Please design the main body of a panel-mounted RJ45 socket. Datum: middle of the front face, y rearward, z up, mm.

- Panel: 1.5 thick, front at y 8.2, aperture 14.7 × 19.3 with its top edge at z 8. Hold on to that edge. Another piece's latch holds the bottom edge; its upper face is at z -10, and it needs a stop between 0.8 and 1.5 of lift.
- Port to IEC 60603-7: 11.9 × 6.8, floor z -2.7, catch ending at y 2.4.
- Entering from behind: a board 11.7 × 13.5, front at y 15.1, with a bar on its front, 10 wide but 11.6 below z -3.4; a contact bracket 11.6 wide, from y 1.5, z -6.75 to -2.8, but only 9.8 wide above z -3.95; two barbs catching at y 13.85, reaching x ±7.7, 4.5 high.
- Two levers on axes y 14.7, z ±8.55: rod 1.2 × 12, end knuckles 2.3 across, flatted to 1.7.

Each knuckle pulls 40 N rearward, a latched plug 50 N forward. Indoors, V-0, 1,000,000 a year.

The body combines a deep port with hooks and hinge seats on its outside. Injection moulded PC-ABS V-0 suits that: the halves open along the plug's axis and four slides form the outside. Long inner faces get 0.5° of draft.

The nose is 14.5 × 16. A hook 1.5 high holds the panel's top edge, and side stops at y 9.9 leave 1.7 for the sheet. Two rests reach z -8.9, so the latch stops after 1.1, with 0.4 of hook left.

The plug's catch is two shoulders of about 1.1 × 1.05; 25 N on each gives 22 MPa. The bracket slides in under two ledges beside the port's floor.

Each hinge seat is a keyhole. Its 1.85 opening passes the knuckle's 1.7 flats with the lever open, and the knuckle then turns under the lips. A nib overlaps the rod by 0.3 to keep an open lever on. Cheeks 1.8 deep back the seats against the 40 N. The barbs snap into side windows.

The part in FreeCAD (millimetres):

```python
"""Housing."""

import FreeCAD as App
import Part
from FreeCAD import Vector
from math import radians, tan

DRAFT = 0.5
LEAN = tan(radians(DRAFT))
WALL, EDGE_R = 1.2, 0.3
PLAY = 0.1
NOSE_W, NOSE_H, HOUSING_L = 14.5, 16, 16.6
PANEL_FRONT, PANEL_BACK, APERTURE_H = 8.2, 9.9, 19.3
HOOK_W, HOOK_H, HOOK_TOE, HOOK_T, HOOK_WEB = 7.4, 1.5, 5.9, 1.1, 0.8
LABEL_W, LABEL_H, LABEL_Z, LABEL_DEPTH = 12.8, 3.2, -5.5, 0.2
STOP_Z, STOP_GAP_Z, STOP_WAIST, STOP_BACK, STOP_CHAMFER = 5.8, 3.4, 11.3, 13.2, 0.9
BRIDGE_BACK, BRIDGE_Z, WINDOW_Y, WINDOW_Z = 15.3, 2.1, (12.5, 14), 2.3
JACK_W = 11.9
JACK_H = 6.8
FLOOR_Z = -2.7
LATCH_SLOT_W, TAB_SLOT_W, STEP_Z, NOTCH_TOP = 6.3, 4.06, 5.8, 7.5
CATCH_Y, PLUG_STOP_Y, PLUG_STOP_H, PLUG_NOSE_Y = 2.4, 8.6, 1.5, 10.9
ROOM_Y, ROOM_X, ROOM_Z, SEAT_Z = PLUG_NOSE_Y + WALL, 6, 6.85, (3.6, 5.1)  # room for the board
ROOF_Z = FLOOR_Z + JACK_H
HINGE_Y, HINGE_Z, ROD_D, ROD_L, KNUCKLE_TOP = 14.7, 8.55, 1.2, 12, 0.9
RAMP_Y, CREST_Y, CREST_Z, RIB_Z = 12.3, 13.1, 9.3, 9.8
KNUCKLE_D = 2.3
NIB_W = 2
NIB_OVER = 0.3
CHEEK_Y = 18.4
CHEEK_Z = 3.4
RIB_Y = HINGE_Y + KNUCKLE_TOP
WING_X = 8.6
COMB_W = 9.8
COMB_Y = 1.5
RAIL_Z = -3.95
SUPPORT_W = 10
BOARD_Y = 15.1
LATCH_T = 1.3
LATCH_BARB = 0.8
LATCH_PRELOAD = 0.4
LATCH_SPARE = 0.3
REST_W = 6
LATCH_Z = NOSE_H / 2 - APERTURE_H - LATCH_PRELOAD
REST_Z = LATCH_Z + LATCH_T + LATCH_PRELOAD + LATCH_BARB + LATCH_SPARE
FRONT = (0, -1, 0)
REAR = (0, 1, 0)
ACROSS = Vector(1, 0, 0)
UP = Vector(0, 0, 1)


def span(size, middle=0):
    return middle - size / 2, middle + size / 2


def block(x, y, z, narrows=None):
    """A box between the limits x, y and z, drafted so that it narrows to the FRONT or REAR if given."""
    (x0, x1), (y0, y1), (z0, z1) = x, y, z
    if narrows is None:
        return Part.makeBox(x1 - x0, y1 - y0, z1 - z0, Vector(x0, y0, z0))
    inset = LEAN * (y1 - y0)
    front, rear = (0, inset) if narrows == REAR else (inset, 0)
    return Part.makeWedge(
        x0 + front, y0, z0 + front, z0 + rear, x0 + rear,
        x1 - front, y1, z1 - front, z1 - rear, x1 - rear,
    )


def prism(points, x):
    """The outline through the (y, z) points, extruded between the limits x."""
    outline = [Vector(x[0], y, z) for y, z in points]
    face = Part.Face(Part.makePolygon(outline + outline[:1]))
    return face.extrude(Vector(x[1] - x[0], 0, 0))


def pair(shape, normal=ACROSS):
    return shape.fuse(shape.mirror(Vector(0, 0, 0), normal))


def both_halves(points):
    """The outline whose upper half is given, as (y, z) points."""
    return points + [(y, -z) for y, z in reversed(points)]


def front_face(shape):
    return min(shape.Faces, key=lambda face: face.CenterOfMass.y)


def plug_room():
    """The RJ45 cavity with its stepped latch notch, at size where the plug stops."""
    grow = LEAN * PLUG_STOP_Y
    room = block(span(JACK_W + 2 * grow), (0, PLUG_NOSE_Y), (FLOOR_Z - grow, ROOF_Z + grow), REAR)
    room = room.fuse(block(span(LATCH_SLOT_W + 2 * grow), (0, PLUG_NOSE_Y), (0, STEP_Z), REAR))
    # The notch's roof falls from the mouth to a full wall
    notch = prism(
        [(0, 0), (0, NOTCH_TOP - EDGE_R), (0.6, NOTCH_TOP - EDGE_R), (1.2, ROOM_Z), (CATCH_Y, ROOM_Z), (CATCH_Y, 0)],
        span(TAB_SLOT_W),
    )
    # Shoulders that stop the plug
    shoulders = pair(block((LATCH_SLOT_W / 2 + grow, JACK_W), (PLUG_STOP_Y, ROOM_Y), (ROOF_Z - PLUG_STOP_H, STEP_Z)))
    return room.fuse(notch).cut(shoulders).removeSplitter()


def hinge_grooves():
    """Keyhole seats. With its lever open, each pair of knuckles passes by its flats, and then turns under the lips."""
    inner = ROD_L / 2 - PLAY
    knuckle = Part.makeCylinder(KNUCKLE_D / 2 + PLAY, NOSE_W / 2 - inner, Vector(inner, HINGE_Y, HINGE_Z), ACROSS)
    knuckle = knuckle.fuse(
        block((inner, NOSE_W / 2), (RIB_Y - 2 * KNUCKLE_TOP - PLAY / 2, RIB_Y), (HINGE_Z, RIB_Z))
    )

    # The rod's groove is wide enough for the rod to bow round the nib
    radius = ROD_D / 2 + PLAY
    width = RIB_Y - HINGE_Y + radius
    rod = block((0, ROD_L / 2), (RIB_Y - width, RIB_Y), (HINGE_Z - radius, RIB_Z))
    bottom = [e for e in rod.Edges if e.BoundBox.ZMax < HINGE_Z and e.BoundBox.XLength > width]
    rod = rod.makeFillet(radius, bottom)
    return pair(pair(knuckle.fuse(rod)), UP)


def hinge_nibs():
    """A nib in the middle of each groove: the slender rod springs past it, and it keeps the open lever on."""
    nib = block(span(NIB_W), (CREST_Y + EDGE_R, HINGE_Y - ROD_D / 2 + NIB_OVER), (HINGE_Z + PLAY, HINGE_Z + KNUCKLE_TOP))
    rod = Part.makeCylinder(ROD_D / 2 + PLAY, NIB_W, Vector(-NIB_W / 2, HINGE_Y, HINGE_Z), ACROSS)
    return pair(nib.cut(rod), UP)


side, top = NOSE_W / 2, NOSE_H / 2

# Nose, ramps and hinge ribs
housing = prism(
    both_halves([(0, top), (RAMP_Y, top), (CREST_Y, CREST_Z), (RIB_Y, CREST_Z), (RIB_Y, RIB_Z), (HOUSING_L, RIB_Z)]),
    span(NOSE_W),
)
housing = housing.makeFillet(EDGE_R, [e for e in housing.Edges if e.BoundBox.YMin < EDGE_R < e.BoundBox.YMax])
housing = housing.makeFillet(EDGE_R / 2, front_face(housing).Edges)
housing = housing.cut(hinge_grooves()).fuse(hinge_nibs())

# Plug cavity with a lead-in, and label recess
housing = housing.cut(plug_room()).removeSplitter()
mouth = min(front_face(housing).Wires, key=lambda wire: wire.Length)
housing = housing.makeChamfer(EDGE_R, mouth.Edges)
housing = housing.cut(block(span(LABEL_W), (0, LABEL_DEPTH), span(LABEL_H, LABEL_Z)))

# Fixed panel hook, hollowed between two webs
hook = prism(
    [(HOOK_TOE, top), (PANEL_FRONT - EDGE_R, top + HOOK_H), (PANEL_FRONT, top + HOOK_H), (PANEL_FRONT, top)],
    span(HOOK_W),
)
hook = hook.cut(block(span(HOOK_W - 2 * HOOK_WEB), (HOOK_TOE, PANEL_FRONT - HOOK_T), (top, top + HOOK_H)))
housing = housing.fuse(hook)

# Two rests that stop the panel latch just past its release, so that the jack cannot sink off its hook
housing = housing.fuse(pair(block((REST_W / 2 - WALL, REST_W / 2), (PANEL_FRONT - EDGE_R, PANEL_BACK), (REST_Z, -top))))

# Side stops, each with a bridge behind its window
stop = prism(
    both_halves([
        (STOP_WAIST, STOP_GAP_Z), (PANEL_BACK, STOP_GAP_Z), (PANEL_BACK, STOP_Z - STOP_CHAMFER), (PANEL_BACK + STOP_CHAMFER, STOP_Z),
        (STOP_BACK, STOP_Z), (STOP_BACK, STOP_GAP_Z), (BRIDGE_BACK, BRIDGE_Z),
    ]),
    (side, WING_X),
)
stop = stop.cut(block((side, WING_X), WINDOW_Y, span(2 * WINDOW_Z)))
housing = housing.fuse(pair(stop))

# Cheeks that back the knuckles' seats against the levers' rearward pull
cheek = prism(
    [(HOUSING_L, CHEEK_Z), (CHEEK_Y, CHEEK_Z + PLAY), (CHEEK_Y, HINGE_Z), (HOUSING_L, RIB_Z - EDGE_R)],
    (0, side),
)
cheek = cheek.common(block((ROOM_X + PLAY / 2, side), (HOUSING_L, CHEEK_Y), (0, RIB_Z), REAR))
housing = housing.fuse(pair(pair(cheek), UP))

# Room for the board with two seats, and ways for the snap arms
housing = housing.cut(block(span(2 * ROOM_X + PLAY), (ROOM_Y, HOUSING_L), span(2 * ROOM_Z + PLAY), FRONT))
housing = housing.fuse(pair(block((SUPPORT_W / 2 + PLAY, ROOM_X + PLAY), (ROOM_Y, BOARD_Y), SEAT_Z)))
ways = prism(both_halves([(WINDOW_Y[0], WINDOW_Z), (HOUSING_L, WINDOW_Z + PLAY / 2)]), span(NOSE_W))
housing = housing.cut(ways)

# Seat for the bracket, which slides in under two ledges
seat = (COMB_Y, ROOM_Y)
housing = housing.cut(block(span(COMB_W + 4 * PLAY), seat, (-ROOM_Z, ROOF_Z - PLUG_STOP_H - PLAY), FRONT))
housing = housing.cut(block(span(2 * ROOM_X), seat, (-ROOM_Z, RAIL_Z + PLAY), FRONT))

# Room behind the catch for the plug's latch, and cored corners
housing = housing.cut(block(span(LATCH_SLOT_W + 2 * PLAY), (CATCH_Y, ROOM_Y), (STEP_Z - 0.15, ROOM_Z), FRONT))
housing = housing.cut(pair(block((LATCH_SLOT_W / 2 + WALL + PLAY, ROOM_X), (CATCH_Y, ROOM_Y), (ROOF_Z + WALL, top - WALL), FRONT)))

result = housing.removeSplitter()
Part.show(result)
```
